A lift-out dirt bin has to meet the suction duct of a small robot vacuum without leaking. You design the seal between them.

The bin's flat underside has a slot of 55 x 5.5 mm with corners of 2 mm radius. Facing it, 2.2 mm below, is the end of the duct: an opening of 54.7 x 5.2 mm with a wall 1.4 mm thick, on the same centre. The bin can drop 0.1 mm further until it meets its seats, and can shift sideways by 0.6 mm in any direction. The seal stays on the bin. It passes through an opening of 62 x 12.5 mm round the duct.

The suction is about 200 Pa. A light lid holds the bin down and can spare 1 N here. Air carries sand and hair through the slot, and the bin is lifted out after most runs. We make 200,000 robots a year.

With only 1 N to close it, the seal must be very soft, while 200 Pa asks little of it. I use EPDM foam that needs about 5 kPa at this squeeze, self-adhesive on the bin's side and die cut from sheet.

It is 3 mm thick in a gap of 2.2 mm, so it is squeezed by 0.8 mm, or 27 %. That takes up uneven faces and still seals if the bin sits a little high. The duct's end touches about 160 mm2 of foam, which takes 160 x 0.005 = 0.8 N.

The opening matches the bin's slot, so with the bin centred no foam edge stands in the air stream to catch hair. The border is 3 mm wide, about twice the duct's wall. With the bin shifted by 0.6 mm, at least 0.7 mm of the wall still lies on foam. Outside, the gasket measures 61 x 11.5 mm and passes its opening with 0.5 mm on each side when centred.

The model, in build123d:

```python
"""Inlet gasket."""

from build123d import *

DRAFT = 1.0
MOUTH_Y = 1
MOUTH_W = 55
MOUTH_L = 5.5
MOUTH_CORNER = 2
GASKET_T, GASKET_W = 3, 3  # semi-closed-cell EPDM foam, 5 kPa at the fitted squeeze of 27 %
CUT = Mode.SUBTRACT


def oblong(w, h, r=0.0, *places):
    with BuildSketch() as sketch:
        with Locations(*(places or [(0, 0)])):
            RectangleRounded(w, h, r) if r else Rectangle(w, h)
    return sketch.sketch


def grown(shape, by):
    with BuildSketch() as sketch:
        add(shape)
        if by:
            offset(amount=by)
    return sketch.sketch


def border(shape, outer, inner):
    with BuildSketch() as sketch:
        add(grown(shape, outer))
        add(grown(shape, inner), mode=CUT)
    return sketch.sketch


def rise(shape, z0, z1, draft=DRAFT, mode=Mode.ADD):
    """Extrudes a sketch from z0 up or down to z1, narrowing by the draft."""
    faces = [f if f.normal_at().Z > 0 else -f for f in shape.faces()]
    prism = extrude(faces, abs(z1 - z0), taper=draft, mode=Mode.PRIVATE)
    prism = Pos(0, 0, z0) * (prism if z1 > z0 else prism.mirror(Plane.XY))
    if BuildPart._get_context() and mode != Mode.PRIVATE:
        add(prism, mode=mode)
    return prism


def mouth_outline(more=0.0):
    return oblong(MOUTH_W + 2 * more, MOUTH_L + 2 * more, MOUTH_CORNER + more, (0, MOUTH_Y))


shape = Pos(0, -MOUTH_Y) * border(mouth_outline(), GASKET_W, 0)
thickness = GASKET_T

with BuildPart() as part:
    rise(shape, 0, thickness, 0)

result = part.part
```
